This upright shaft extends a wafer robot's arm and also brings vacuum up to it.

Heights are from the middle of the vacuum gallery at its foot:

- Two lip seals for a 39 mm shaft, lips at about -3.5 and +3.5; vacuum -80 kPa. A fixed floor lies at -6.5, and a fixed gland ring over the upper seal, bore 39.4, ends at 5.5. Bearing tolerances can lower the shaft by 0.6.
- Drive pulley: bore 40, from 6.5 to 29.7, with two set screws 90 degrees apart at 12.5.
- Bearings 40 x 52 x 7, undersides at 29.7 and 248. Their thin rings must not be stretched.
- At 255 a neck is screwed on; it takes torque and vacuum further.
- A fixed ball nut of 24 mm diameter and its 12 mm screw stand inside the shaft.

Peak torque is 4 N m. Twist should cost no more than 0.05 mm at a wafer 431 mm out. The shaft turns the first of two 122 mm links; belts turn the second the other way, so that the wafer keeps to a straight line out from the shaft.

The ball nut sets a 26 mm bore and the bearings a 40 mm outside, which leaves a 7 mm wall. That is enough to hold the vacuum line: a 2.5 mm passage, gun-drilled from the top at radius 16.25, with at least 1.75 mm of metal inside it and 2 mm outside. A 1.8 mm cross hole opens it to the gallery.

Stainless 304 keeps the twist small. 4 N m x 240 mm / (77 GPa x 196,000 mm⁴) is 0.000064 rad. That shifts the wafer along its line by at most 244 mm x 0.000064 = 0.016 mm.

The seal land is ground and hard-chromed at 39 mm. It runs on to 6.5, past the gland ring, so the wider shaft above stays clear of the ring's 39.4 mm bore when it sits low, and a 1.3 mm taper lets the lips slip on. The upper lip also crosses the 1.8 mm hole on its way, and a sharp edge there could cut it: the edge is rounded by 0.3 mm, and polished after grinding. That widens the hole's mouth to 2.4 mm, which stays 1.7 mm clear of the lower lip even when the shaft sits 0.6 mm low. The bearing journals are 39.98 mm, for retaining compound instead of a press. Between them the shaft is relieved to 39.6. Two flats take the pulley's screws; a 26.5 mm register and four M3 threads take the neck.

The part in FreeCAD (millimetres):

```python
"""Reach shaft. Its foot is ground and hard-chromed for the lips of the vacuum seals, and tapered so that they slip on.

The part stands on z = 0, which is 5.5 below the middle of the vacuum gallery. The heights among the constants count from the robot's base."""

import math

import FreeCAD as App
import Part
from FreeCAD import Vector

BEARINGS = {"607": (7, 19, 6), "608": (8, 22, 7), "7000": (10, 26, 8), "71801": (12, 21, 5), "6806": (30, 42, 7), "6808": (40, 52, 7), "71813": (65, 85, 10),
            "9008": (90, 106, 8)}
HUB_PLAY = 0.06
BOND = 0.02  # play of the thin bearing rings that turn: they are set in retaining compound, as a press would alter their clearance and preload
FACE = 10
FLAT_DEPTH = 0.5
YOKE_Z = 54
YOKE_T = 17.5
GALLERY_Z = 66
SEAL_D = 39
SEAL_LEAD = 1.3
PULLEY_Z = {"theta": 85.5, "reach": 73.5}  # lower ends of the teeth
COLUMN_Z = 95.7
SHAFT_D, SHAFT_BORE, SHAFT_Z, SHAFT_TOP, SHAFT_PCD = 40, 26, 60.5, 321, 32.5
SEAL_LAND_L = YOKE_Z + YOKE_T + 1 - SHAFT_Z  # the land runs on past the gland ring, as short bearing rings let the shaft down by up to 0.6
SHAFT_FLAT_Z, SHAFT_FLAT_W, SHAFT_REGISTER_D, SHAFT_REGISTER_L = PULLEY_Z["reach"] + FACE / 2, 6, 26.5, 5
SHAFT_FLAT_ANGLES = (90, 180)
HOSE_LEAN = 15  # the vacuum passage stands so many degrees clockwise from the x axis, seen from above, to meet the neck's
PASSAGE_D = 2.5
CROSS_HOLE_D = 1.8
MOUTH_ROUND = 0.3  # the upper seal's lip crosses the hole's edge when the shaft is fitted; the edge is polished after grinding
DOWN = Vector(0, 0, -1)


def polar(r, angle):
    return r * math.cos(math.radians(angle)), r * math.sin(math.radians(angle))


def ring(pcd, count, start=0):
    """The points of a bolt circle."""
    return [polar(pcd / 2, start + k * 360 / count) for k in range(count)]


CENTRE = (0, 0)


def profile(*corners):
    """Half the section of a turned piece, from (diameter, z) corners."""
    points = [Vector(d / 2, 0, z) for d, z in corners]
    return Part.Face(Part.makePolygon(points + points[:1]))


def drill(points, z, d, depth):
    return [Part.makeCylinder(d / 2, depth, Vector(x, y, z), DOWN) for x, y in points]


def drill_inward(r, angle, z, d, depth):
    return Part.makeCylinder(d / 2, depth, Vector(*polar(r, angle), z), Vector(*polar(-1, angle), 0))


def flat(r, angle, z, height):
    """A milled flat, r from the axis."""
    return Part.makeBox(5, 30, height, Vector(r, -15, z - height / 2)).rotated(Vector(0, 0, 0), Vector(0, 0, 1), angle)


PASSAGE = polar(SHAFT_PCD / 2, -HOSE_LEAN)
NECK_SCREWS = ring(SHAFT_PCD, 4, 45)
land = SEAL_D

length, gallery, foot = SHAFT_TOP - SHAFT_Z, GALLERY_Z - SHAFT_Z, SEAL_LAND_L
hub, seat, slim = COLUMN_Z - SHAFT_Z, SHAFT_D - HUB_PLAY, SHAFT_D - 0.4
journal, waist = SHAFT_D - BOND, hub + BEARINGS["6808"][2] + 1
section = profile((SHAFT_BORE, 0), (SEAL_D - 0.8, 0), (land, SEAL_LEAD), (land, foot), (seat, foot + 1), (seat, hub), (journal, hub + 0.5), (journal, waist),
                  (slim, waist + 1), (slim, length - 10), (journal, length - 9), (journal, length - 0.5), (SHAFT_D - 1, length), (SHAFT_BORE, length))
shaft = section.revolve(Vector(0, 0, 0), Vector(0, 0, 1), 360)

cuts = drill([CENTRE], length, SHAFT_REGISTER_D, SHAFT_REGISTER_L)
cuts += drill([PASSAGE], length, PASSAGE_D, length - gallery + 1)
cuts.append(drill_inward(SHAFT_D / 2, -HOSE_LEAN, gallery, CROSS_HOLE_D, (SHAFT_D - SHAFT_PCD) / 2))
cuts += drill(NECK_SCREWS, length, 3, 8)
for angle in SHAFT_FLAT_ANGLES:
    cuts.append(flat(SHAFT_D / 2 - FLAT_DEPTH, angle, SHAFT_FLAT_Z - SHAFT_Z, SHAFT_FLAT_W))
for tool in cuts:
    shaft = shaft.cut(tool)

# the cross hole's edge on the seal land
mouth = [edge for edge in shaft.Edges
         if all(abs(math.hypot(v.X, v.Y) - land / 2) < 0.01 and abs(v.Z - gallery) < CROSS_HOLE_D for v in edge.Vertexes)]
shaft = shaft.makeFillet(MOUTH_ROUND, mouth)

result = shaft
Part.show(result)
```
